Design the body that joins both side plates and the foot of a small sea reel. Datum: spool axis and gear-side face; angles run counterclockwise from the rear, seen from the palm side.

- Spool: 54 mm diameter, 2 to 44 mm from the face, inserted from the gear side. Line is 0.28 mm, and a thumb must reach it from above.
- Gear plate: register 54.45 mm; M2.5 screws at radius 29.6, at 40°, 152° and 288°.
- Palm plate, at 50.5 mm: 64 mm across, register 45.95 mm; M2.5 screws at radius 25.5, at 33°, 147°, 213° and 327°. Two flats, at 218° and 322°, run on into this body; they lean in 11° towards the palm side and are 30.5 mm from the axis at the joint.
- Clicker: 9.6 mm clear hole, 19 mm above the axis.
- Foot: face 32.5 mm below the axis, centred at 25.5 mm; M3 screws from inside on 15 × 24 mm; its crown rises 2.4 mm at radius 19.8. Its plate is 33.6 mm along the spool axis, and two lobes 10 mm wide, 43 mm from end to end, reach under the rings.
- Gear cover: 1.2 mm thick, laps the rim outside radius 32.8, 53° either side of 220°.

Line pull 157 N, salt spray, 1,500 a year.

One piece keeps both plate registers true to each other, which the spool needs: I bore the frame 54.4 mm, so the gap round the flange is 0.2 mm with the spool central. A 54.5 mm bore wouldn't keep 0.28 mm line out: with 0.04 mm of radial play between spool, shaft and the shaft's bores, and 0.025 mm at the plate registers, its 0.25 mm gap could open to 0.315 mm on one side. At 54.4 mm the same play would allow 0.265 mm, which leaves little for tolerances. So I ask the shaft's designer for 5.98 mm in the 6 mm bearings and palm-side bore, and 4.48 mm in the 4.5 mm bore on the gear side. That brings the shaft's share down to 0.02 mm, half of it in the bearings and half in the bores, and leaves 0.245 mm at most with the line slack. The first 1.8 mm of the bore is opened to 54.5 mm for the gear plate's register, and ends before the flange begins. The frame is 6061-T6, turned from tube, then milled, tapped and anodised.

On the palm side a lip 4 mm thick, bored 46 mm, takes the register and the four M2.5 threads. The outside narrows from 68 mm to the palm plate's 64 mm.

Milling opens the whole top over 34.4 mm for the thumb, and a window on each side below. Two rings, two chevron crossbars about 15 mm high at the middle, and the foot pad remain. Corner radii of 3.5 and 5 mm suit ordinary cutters, and the opening edges are bevelled where line and thumb pass.

The pad is grooved for the foot's crown, with 7 mm pockets that sink the screw heads clear of the spool. Pockets 4.5 mm deep between the gear plate's screws save weight. A rebate 1.3 mm deep takes the gear cover.

The model, in CadQuery:

```python
"""Frame."""

from math import cos, radians, sin
import cadquery as cq

FRAME_W, GEAR_SIDE_D, PALM_SIDE_D, FRAME_BORE = 50.5, 68, 64, 54.4
REGISTER_BORE, REGISTER_Z = 54.5, 1.8  # the gear plate's seat ends short of the spool's flange
TAPER_Z, TAPER_L = 10, 38
LIP_Z, LIP_BORE, RING_POCKET_RS, RING_POCKET_Z = 46.5, 46, (28.5, 31.7), 4.5
MID, OPENING_W, OPENING_R = 25.5, 34.4, 5
BAR_TOP, BAR_RISE, CHEVRON_TIP, CHEVRON_END, WINDOW_R, PAD_BLEND = -1.5, 4, -16.6, -8.3, 3.5, 3
PAD_W, PAD_Y, PAD_TOP_Y, PAD_GROOVE_R, PAD_D = 25.4, -32.5, -25.8, 20, 69.5
RELIEF_ANGLE, RELIEF_TILT, RELIEF_R, RELIEF_Z = -38, 11, 32, 43
TOP_BEVEL_DEPTH, LOW_BEVEL_DEPTH = 3.3, 1.4
TOP_BEVEL = [(0, -3, 0, -12), (5, -2.5, 5.5, -9.5), (10, -1, 11.5, -6), (14.5, 2, 17, -2), (17, 8, 20.3, 6), (17.2, 18, 21.2, 18),
             (17.2, 32, 21.8, 32), (17.2, 46, 22.6, 46), (17.2, 60, 23.5, 60), (17.2, 75, 24.2, 75), (17.2, 90, 24.5, 90)]
LOW_BEVEL = [(0, -29, 0, -24), (3, -27.5, 3, -22.5), (6.5, -24.5, 7, -19.5), (10, -21.5, 11.5, -16), (13.5, -19, 16.5, -12.5), (16, -20.5, 19.8, -13.5),
             (17.1, -25, 20.7, -22), (17.2, -32, 20.6, -32), (17.2, -41, 20.2, -41), (17.2, -50, 19.6, -50), (17.2, -57, 18.8, -57), (17.2, -63, 17.5, -63)]
ARCH_Y = -30.1
ARCH_R = 19.8
LOBE_SPAN = 43
LOBE_W = 10
FOOT_SCREWS, FOOT_POCKET_D, FOOT_PLAY = (15, 24), 7, 0.8
FOOT_SEAT_Y = -29
LEAN = 50
PLATE_SCREW_R = 29.6
PLATE_SCREW_ANGLES = (-22, 90, 202)
COVER_T = 1.2
LAP_R = 32.6
LAP_ANGLE = 54
PALM_SCREW_R = 25.5
PALM_SCREW_ANGLES = (33, 147, 213, 327)
CLICK_Y = 19
CLICK_SWEEP_D = 9.6
FRONT = cq.Plane(origin=(0, 0, MID), xDir=(0, 0, 1), normal=(-1, 0, 0))
UNDER = cq.Plane(origin=(0, PAD_Y, MID), xDir=(1, 0, 0), normal=(0, -1, 0))


def polar(r, angle):
    return r * cos(radians(angle)), r * sin(radians(angle))


PLATE_SCREWS = [polar(PLATE_SCREW_R, a - LEAN) for a in PLATE_SCREW_ANGLES]
PALM_SCREWS = [polar(PALM_SCREW_R, a) for a in PALM_SCREW_ANGLES]


def rounds(d, z0, z1, at):
    return cq.Workplane("XY", origin=(0, 0, z0)).pushPoints(at).circle(d / 2).extrude(z1 - z0)


def sector(r0, r1, a0, a1, height):
    middle = (a0 + a1) / 2
    return (
        cq.Workplane("XY")
        .moveTo(*polar(r0, a0))
        .lineTo(*polar(r1, a0))
        .threePointArc(polar(r1, middle), polar(r1, a1))
        .lineTo(*polar(r0, a1))
        .threePointArc(polar(r0, middle), polar(r0, a0))
        .close()
        .extrude(height)
    )


def frame_r(z):
    return GEAR_SIDE_D / 2 - (GEAR_SIDE_D - PALM_SIDE_D) / 2 * min(max(z - TAPER_Z, 0) / TAPER_L, 1) ** 2


def bevel_wedge(rows, depth):
    """The wedge that bevels an opening; the bevel lies between the first two of its three edges."""
    on_frame = lambda w, a, under=0: cq.Vector(*polar(frame_r(MID + w) - under, 180 - a), MID + w)
    corners = []
    for w0, a0, w1, a1 in rows:
        crease = on_frame(w1, a1)
        edge = on_frame(w0, a0, min(depth, (on_frame(w0, a0) - crease).Length))
        low, high = edge + (edge - crease) * 0.4, crease + (crease - edge) * 0.4
        corners.append([low, high, cq.Vector(low.x * 1.3, low.y * 1.3, low.z)])
    rails = [cq.Edge.makeSpline(list(points), parameters=list(range(len(rows)))) for points in zip(*corners)]
    sides = [cq.Face.makeRuledSurface(rails[k - 1], rails[k]) for k in range(3)]
    ends = [cq.Face.makeFromWires(cq.Wire.makePolygon(corners[end], close=True)) for end in (0, -1)]
    return cq.Solid.makeSolid(cq.Shell.makeShell(sides + ends))


def frame_bevels():
    behind = lambda rows: [(w0, 180 - a0, w1, 180 - a1) for w0, a0, w1, a1 in rows]
    gear_side = lambda rows: [(-w0, a0, -w1, a1) for w0, a0, w1, a1 in rows]
    top, low = TOP_BEVEL + behind(TOP_BEVEL[-2::-1]), gear_side(LOW_BEVEL[:0:-1]) + LOW_BEVEL
    return [bevel_wedge(rows, TOP_BEVEL_DEPTH) for rows in (top, gear_side(top))] + [bevel_wedge(rows, LOW_BEVEL_DEPTH) for rows in (low, behind(low))]


def palm_reliefs():
    relief = (
        cq.Workplane("XY")
        .box(10, 40, 50, centered=(False, True, True))
        .rotate((0, 0, 0), (0, 1, 0), -RELIEF_TILT)
        .translate((RELIEF_R, 0, RELIEF_Z))
    )
    return [relief.rotate((0, 0, 0), (0, 0, 1), a) for a in (RELIEF_ANGLE, 180 - RELIEF_ANGLE)]


def make_frame_blank():
    z0, z1, z2 = TAPER_Z, TAPER_Z + TAPER_L / 2, TAPER_Z + TAPER_L
    return (
        cq.Workplane("YZ")
        .moveTo(frame_r(z0), z0)
        .threePointArc((frame_r(z1), z1), (frame_r(z2), z2))
        .lineTo(PALM_SIDE_D / 2, FRAME_W)
        .lineTo(LIP_BORE / 2, FRAME_W)
        .lineTo(LIP_BORE / 2, LIP_Z)
        .lineTo(FRAME_BORE / 2, LIP_Z)
        .lineTo(FRAME_BORE / 2, REGISTER_Z)
        .lineTo(REGISTER_BORE / 2, REGISTER_Z)
        .lineTo(REGISTER_BORE / 2, 0)
        .lineTo(GEAR_SIDE_D / 2, 0)
        .close()
        .revolve(360, (0, 0, 0), (0, 1, 0))
    )


def pad_ring():
    """The turned band that the foot pad is left from."""
    z0, z1 = MID - OPENING_W / 2, MID + OPENING_W / 2
    rows = [(FRAME_BORE + 2, z0), (GEAR_SIDE_D - 0.4, z0), (PAD_D, z0 + 1), (PAD_D, z1 - 3), (PALM_SIDE_D, z1), (FRAME_BORE + 2, z1)]
    return cq.Workplane("XZ").polyline([(d / 2, z) for d, z in rows]).close().revolve(360, (0, 0, 0), (0, 1, 0))


w = OPENING_W / 2
pad_box = cq.Workplane("XY").box(PAD_W, GEAR_SIDE_D, 2 * FRAME_W).translate((0, -GEAR_SIDE_D / 2, 0))
frame = pad_ring().intersect(pad_box).union(make_frame_blank())

opening = (
    cq.Workplane(FRONT)
    .moveTo(-w, BAR_TOP + BAR_RISE)
    .threePointArc((0, BAR_TOP), (w, BAR_TOP + BAR_RISE))
    .lineTo(w, 40)
    .lineTo(-w, 40)
    .close()
    .extrude(40, both=True)
    .edges("|X")
    .edges("<Y")
    .fillet(OPENING_R)
)
frame = frame.cut(opening)

chevron = (
    cq.Workplane(FRONT)
    .workplane(offset=PAD_W / 2)
    .polyline([(-w, -40), (w, -40), (w, CHEVRON_END), (0, CHEVRON_TIP), (-w, CHEVRON_END)])
    .close()
    .extrude(30)
    .edges("|X")
    .edges("not <Y")
    .fillet(WINDOW_R)
)
port = chevron.intersect(
    cq.Workplane("XZ")
    .center(-PAD_W / 2 - 20, MID)
    .rect(40, OPENING_W)
    .extrude(40)
    .edges("|Y")
    .fillet(PAD_BLEND)
)
frame = frame.cut(port).cut(port.mirror("YZ"))

pad_top = (
    cq.Workplane(FRONT)
    .center(0, PAD_TOP_Y + 4)
    .rect(OPENING_W, 8)
    .extrude(PAD_W / 2 + PAD_BLEND, both=True)
    .edges("|X")
    .fillet(WINDOW_R)
)
frame = frame.cut(pad_top)

for tool in frame_bevels() + palm_reliefs():
    frame = frame.cut(tool)

frame = frame.cut(cq.Workplane(UNDER).rect(40, OPENING_W).extrude(5))
frame = frame.cut(cq.Workplane(UNDER).slot2D(LOBE_SPAN + FOOT_PLAY, LOBE_W + FOOT_PLAY, 90).extrude(5))
frame = frame.cut(cq.Workplane("YZ", origin=(0, ARCH_Y - ARCH_R, MID)).circle(PAD_GROOVE_R).extrude(20, both=True))

foot_seat = (0, FOOT_SEAT_Y, MID)
frame = frame.cut(cq.Workplane("XZ", origin=foot_seat).rarray(*FOOT_SCREWS, 2, 2).circle(3.4 / 2).extrude(5, both=True))
frame = frame.cut(cq.Workplane("XZ", origin=foot_seat).rarray(*FOOT_SCREWS, 2, 2).circle(FOOT_POCKET_D / 2).extrude(-5))

frame = frame.cut(rounds(2.5, 0, 6, PLATE_SCREWS))
frame = frame.cut(rounds(2.5, LIP_Z, FRAME_W, PALM_SCREWS))
frame = frame.cut(rounds(CLICK_SWEEP_D, LIP_Z, FRAME_W, [(0, CLICK_Y)]))  # room for the click pawl's tail

for a0, a1 in zip(PLATE_SCREW_ANGLES, [*PLATE_SCREW_ANGLES[1:], PLATE_SCREW_ANGLES[0] + 360]):
    frame = frame.cut(sector(*RING_POCKET_RS, a0 - LEAN + 6, a1 - LEAN - 6, RING_POCKET_Z).edges("|Z").fillet(1.55))
frame = frame.cut(sector(LAP_R, PAD_D / 2, 270 - LEAN - LAP_ANGLE, 270 - LEAN + LAP_ANGLE, COVER_T + 0.1))

result = frame
```
